Inside the robot's elbow a hollow shaft has to carry torque from a belt pulley forward to a strain wave reducer. Datum is the rear face of its one bearing, forward positive. The bearing, 40 × 52 × 7, sits from 0 to 7 mm, with its outer ring held in the housing. The pulley sits from −30 to −9 mm and has a 36 mm bore with a 4 mm keyway. The reducer's input begins at 159 mm, also bored 36 mm with a 4 mm keyway, 20 mm long. It must be free to move a little along the shaft.

A steel sleeve of 25 mm outside diameter runs right through the middle at a much lower speed and must not touch. Peak torque is 3.4 N m at up to 2,300 rpm, and the reducer multiplies by 50, so inertia counts. 300 a year.

Torque is no problem here. 3.4 N m shears the 36 mm ends by less than 1 MPa. The sleeve and the keyways set the wall. A 28 mm bore clears the sleeve by 1.5 mm all round, and under the 2.5 mm deep keyways 1.5 mm of wall remains.

Inertia decides the material. In 7075 the tube weighs about 0.43 kg, which the 50:1 reducer turns into 0.34 kg m² at the forearm. In steel it would be nearly 1.

It is turned from drawn tube, 208 mm long. A 43 mm shoulder locates the bearing, whose seat is a light press fit. The pulley goes against the next step. The front spigot enters the reducer by 19 mm and stops 1 mm short at its shoulder, so it can float. Both keyways are milled in one set-up, which keeps them in line.

The part in build123d (millimetres):

```python
"""J4 drive tube. z runs forward from its rear end; the bearing's rear face, the brief's datum, is at z = 30."""

from math import cos, dist, radians, sin
from typing import NamedTuple
from build123d import *

def polar(r, angle):
    return r * cos(radians(angle)), r * sin(radians(angle))


def about(centre, spots):
    return [(centre[0] + u, centre[1] + v) for u, v in spots]


class Slot(NamedTuple):
    """A keyway, a dowel's slot or a zero mark: round-ended, along the x of its face and about its origin."""

    face: Plane
    length: float
    width: float
    depth: float


class Flat(NamedTuple):
    """A milled face, w by h with corners r, about its plane's origin; all within stock above it is cut away. island: a diameter that is left."""

    face: Plane
    w: float
    h: float
    r: float = 0
    stock: float = 7
    island: float = 0


class Scallops(NamedTuple):
    """Screw seats d wide that open to a rim; each spot has the angle in which it opens."""

    face: Plane
    spots: list
    angles: list
    d: float
    depth: float


class Servo(NamedTuple):
    frame: float
    corner: float
    flange: float
    pilot: tuple
    pcd: float
    screw: int
    shaft: tuple  # diameter, length, shoulder
    key: float
    end_screw: int
    stack: tuple  # where stator, brake and encoder end, behind the flange
    encoder: float
    sockets: tuple  # for power and encoder: behind the flange, size, height of the box, height of the plug


class Wave(NamedTuple):
    case: list
    output: float
    face: float
    shaft: float
    hollow: float = 0
    floor: float = 3  # the case's back wall


LEAD = 0.5
PLAY = 0.04  # off the diameter of a pilot
SNUG = 0.01
PITCH = {3: 0.5, 4: 0.7, 5: 0.8, 6: 1, 8: 1.25, 10: 1.5, 12: 1.75, 16: 2}
TAP_DRILL = {3: 2.5, 4: 3.3, 5: 4.2, 6: 5, 8: 6.8, 10: 8.5, 12: 10.2, 16: 14}
SERVO_400 = Servo(60, 17, 7, (50, 3), 70, 5, (14, 30, 3), 5, 5, (72, 102, 124), 54, ((58, 16, 34, 44), (113, 16, 34, 44)))
SERVO_200 = SERVO_400._replace(stack=(52, 82, 104), sockets=((40, 16, 34, 44), (93, 16, 34, 44)))
WAVE_32 = Wave([(116, -5, 0), (142, 0, 36)], 117, 42, 45, 36, 8)  # its bearing allows 580 N m of tilt; forearm and payload ask 400 when J3 gives its peak
BEARING_6808 = (40, 52, 7)
NECK_X = 152
BULKHEAD_X = (-32, -20)
DRIVE_D, DRIVE_BORE, DRIVE_END, DRIVE_SPIGOT, DRIVE_KEY, J4_INPUT_L = 43, 28, WAVE_32.hollow, 20, 4, 25
PULLEY_L = 21
KEY_L = 14
PULLEY_LIFT = SERVO_200.shaft[1] - PULLEY_L  # a motor's pulley lies against the washer on its shaft's end, and a set screw keeps it there
DRIVE_X = (BULKHEAD_X[0] - PULLEY_LIFT - PULLEY_L, NECK_X - J4_INPUT_L + DRIVE_SPIGOT - 1)


def polygon(points, radius=0):
    with BuildSketch() as outline:
        with BuildLine():
            Polyline(*points, close=True)
        make_face()
        if radius:
            fillet(outline.vertices(), radius)
    face = outline.sketch.face()
    return face if face.normal_at().Z > 0 else -face


def oblong(u0, u1, v0, v1, radius=0):
    return polygon([(u0, v0), (u1, v0), (u1, v1), (u0, v1)], radius)


def disc(r, at=(0, 0)):
    with BuildSketch() as outline:
        with Locations(at):
            Circle(r)
    return outline.sketch.face()


def stadium(length, r, at=(0, 0), angle=0):
    with BuildSketch() as outline:
        with Locations(at):
            SlotCenterToCenter(length, 2 * r, rotation=angle)
    return outline.sketch.face()


def prism(outline, face, height, taper=0):
    """The outline, laid on a face and raised from it; its sides lean in by the taper."""
    with BuildPart() as solid:
        extrude(outline, height, dir=(0, 0, 1))
        if taper:
            draft(solid.faces().filter_by(lambda f: abs(f.normal_at().Z) < 0.5), Plane.XY, taper)
    return solid.part.moved(face.location)


def flank(steps, lead, way=1):
    """Radius against z along steps of (diameter, from, to), with a lead-in on each outside corner. way is -1 in a bore."""
    points = []
    for k, (d, z0, z1) in enumerate(steps):
        r = d / 2
        drops = [way * (d - steps[j][0]) / 2 if 0 <= j < len(steps) else d for j in (k - 1, k + 1)]
        a, b = (lead if drop > lead + 0.3 else drop if drop > lead else 0 for drop in drops)
        points += [(r - way * a, z0), (r, z0 + a)][not a:] + [(r, z1 - b), (r - way * b, z1)][: 1 + bool(b)]
    return [p for p, last in zip(points, [(-1, 0), *points]) if dist(p, last) > 0.001]


def spun(points):
    with BuildPart() as solid:
        revolve(Plane.XZ * polygon(points), Axis.Z)
    return solid.part


def turned(outside, inside=(), lead=LEAD):
    """A round piece along z, from the steps of its outside and of its bore."""
    bore = flank(inside, lead, -1) if inside else [(0, outside[0][1]), (0, outside[-1][2])]
    return spun(flank(outside, lead) + bore[::-1])


def pitch_of(holes):
    return holes.fine or PITCH[holes.d]


def tap_drill(holes):
    return holes.d - holes.fine if holes.fine else TAP_DRILL[holes.d]


def drilled_depth(holes):
    return holes.depth + (3 * pitch_of(holes) if holes.kind == "tap" and not holes.through else 0)


def hole_shape(holes):
    r, lead = holes.d / 2, holes.lead
    wall = ([(r + lead, 0), (r, -lead)] if lead else [(r, 0)]) + [(r, -holes.depth)]
    if drilled_depth(holes) > holes.depth:
        wall += [(tap_drill(holes) / 2, -holes.depth), (tap_drill(holes) / 2, -drilled_depth(holes))]
    return spun([(0, 0), *wall, (0, wall[-1][1])])


def places(face, spots, lift=0):
    return [face.location * Pos(u, v, lift) for u, v in spots]


def machine(*features):
    """Cuts flats, slots and holes from the piece that is being built."""
    flats, holes = [], []
    for f in features:
        if isinstance(f, Flat):
            outline = disc(f.r) if f.w == f.h == 2 * f.r else oblong(-f.w / 2, f.w / 2, -f.h / 2, f.h / 2, f.r)
            flats.append(prism(outline - disc(f.island / 2) if f.island else outline, f.face, f.stock))
        elif isinstance(f, Scallops):
            flats += [prism(stadium(2 * f.d, f.d / 2, about(spot, [polar(f.d, a)])[0], a), f.face.offset(-f.depth), f.depth) for spot, a in zip(f.spots, f.angles)]
        elif isinstance(f, Slot):
            holes.append(prism(stadium(f.length - f.width, f.width / 2), f.face.offset(-f.depth), f.depth + 1))
        else:
            shape = hole_shape(f)
            holes += [shape.moved(place) for place in places(f.face, f.spots)]
    for cutters in (flats, holes):
        if cutters:
            add(cutters, mode=Mode.SUBTRACT)


def radial(r, z, angle=0):
    """A face that looks outward from a round piece."""
    return Plane((*polar(r, angle), z), (0, 0, 1), (*polar(1, angle), 0))


def key_seat(d, width, length, z):
    return Slot(radial(d / 2, z), length, width, width / 2 + 0.5)


DRIVE_L, DRIVE_SHOULDER = DRIVE_X[1] - DRIVE_X[0], BULKHEAD_X[0] + BEARING_6808[2] - DRIVE_X[0]
DRIVE_STEPS = (
    [(DRIVE_END - PLAY, 0, PULLEY_L), (BEARING_6808[0] + SNUG, PULLEY_L, DRIVE_SHOULDER), (DRIVE_D, DRIVE_SHOULDER, DRIVE_L - DRIVE_SPIGOT), (DRIVE_END - PLAY, DRIVE_L - DRIVE_SPIGOT, DRIVE_L)],
    [(DRIVE_BORE, 0, DRIVE_L)])
DRIVE_CUTS = {"side": [key_seat(DRIVE_END, DRIVE_KEY, KEY_L, z) for z in (PULLEY_L / 2, DRIVE_L - DRIVE_SPIGOT / 2 + 0.5)]}
blank = turned(*DRIVE_STEPS)
cuts = DRIVE_CUTS

with BuildPart() as piece:
    add(blank)
    machine(*[feature for setup in cuts.values() for feature in setup])

result = piece.part
```
